The hollow rod of an electric press cylinder needs a front end that closes it and takes the customer's attachment. Take the rod's front face as datum.
- The rod is 40 mm outside. Its socket has a 33 mm pilot bore 4.5 mm deep, then M32 x 1.5, and is 46 mm deep in all.
- Attachments have an M16 x 1.5 stud. Ours is 22 mm long and seats on a 39 mm shoulder; customers' clevises and eyes may need up to 25 mm of thread.
- 7.5 kN acts along the axis, in push and in pull.
- A fitter must be able to tighten it into the rod, and hold it while an attachment is screwed in.
- It stays outside the cylinder, in view and handled, in a dry hall.
- 500 a year.

Handled, exposed and full of threads: that points to 303 stainless, which cuts freely and needs no coating. The part is turned from bar, each thread in the same set-up as its own shoulder, so the faces seat squarely.

Push goes from the attachment's face through the body to the shoulder on the rod, not through threads. Pull goes through M32 x 1.5. The tail's thinnest section is the 29.7 mm relief, where 7,500 / 693 mm² is 11 MPa. A 32.96 mm pilot centres it in the rod.

The head stands 41 mm out of the rod. Its M16 thread is 25 deep, drilled to 30, and the drill's cone still ends 6.6 mm short of the shoulder. A 3 mm collar matches the rod's diameter, then the head drops to 38 mm.

For tightening there is a 6 mm hole in the side, 12 mm from the shoulder. It takes a hook spanner with a pin, so the head stays round.

CAD program (CadQuery, mm):

```python
"""Rod end."""

import math
import cadquery as cq

CHAMFER = 0.5
EDGE = 0.3
DRILL_POINT = 118
FINE = 1.5  # pitch of the M32 and M16 threads
RELIEF_W = 3
RELIEF_DEPTH = 1.15
THREAD_LEAD = 1.2
ROD_D = 40
ROD_PLAY = 0.04
END_THREAD, END_THREAD_L, END_PILOT, END_PILOT_L = 32, 37, 33, 4
END_COLLAR_L, END_D, END_L = 3, 38, 41
SPANNER_HOLE, SPANNER_HOLE_DEPTH, SPANNER_HOLE_Z = 6, 6, 12  # for a hook spanner with a pin
STUD = 16
STUD_TAP_DEPTH = 25
STUD_DRILL_DEPTH = 30


def point_length(d):
    return d / 2 / math.tan(math.radians(DRILL_POINT / 2))


ROD_FIT = ROD_D - ROD_PLAY
END_TAIL_L = END_PILOT_L + END_THREAD_L
END_TAIL = [
    (END_THREAD / 2 - THREAD_LEAD, -END_TAIL_L),
    (END_THREAD / 2, THREAD_LEAD - END_TAIL_L),
    (END_THREAD / 2, -END_PILOT_L - RELIEF_W),
    (END_THREAD / 2 - RELIEF_DEPTH, -END_PILOT_L - RELIEF_W),
    (END_THREAD / 2 - RELIEF_DEPTH, -END_PILOT_L),
    (END_THREAD / 2, -END_PILOT_L),
    ((END_PILOT - ROD_PLAY) / 2, CHAMFER - END_PILOT_L),
    ((END_PILOT - ROD_PLAY) / 2, 0),
    (ROD_FIT / 2 - EDGE, 0),
    (ROD_FIT / 2, EDGE),
]
END_HEAD = [
    (ROD_FIT / 2, END_COLLAR_L),
    (END_D / 2, END_COLLAR_L + ROD_D - END_D),
    (END_D / 2, END_L - CHAMFER),
    (END_D / 2 - CHAMFER, END_L),
]

end = (
    cq.Workplane("XZ")
    .polyline([(0, -END_TAIL_L), *END_TAIL, *END_HEAD, (0, END_L)])
    .close()
    .revolve(360, (0, 0, 0), (0, 1, 0))
)

stud_d = STUD - FINE
stud_hole = (
    cq.Workplane("XZ", origin=(0, 0, END_L))
    .polyline([
        (0, 0),
        (STUD / 2 + EDGE, 0),
        (STUD / 2, -EDGE),
        (STUD / 2, -STUD_TAP_DEPTH),
        (stud_d / 2, -STUD_TAP_DEPTH),
        (stud_d / 2, -STUD_DRILL_DEPTH),
        (0, -STUD_DRILL_DEPTH - point_length(stud_d)),
    ])
    .close()
    .revolve(360, (0, 0, 0), (0, 1, 0))
)

spanner_hole = (
    cq.Workplane("XY", origin=(0, -END_D / 2, SPANNER_HOLE_Z))
    .polyline([
        (0, 0),
        (SPANNER_HOLE / 2, 0),
        (SPANNER_HOLE / 2, SPANNER_HOLE_DEPTH),
        (0, SPANNER_HOLE_DEPTH + point_length(SPANNER_HOLE)),
    ])
    .close()
    .revolve(360, (0, 0, 0), (0, 1, 0))
)

result = end.cut(stud_hole).cut(spanner_hole)
```
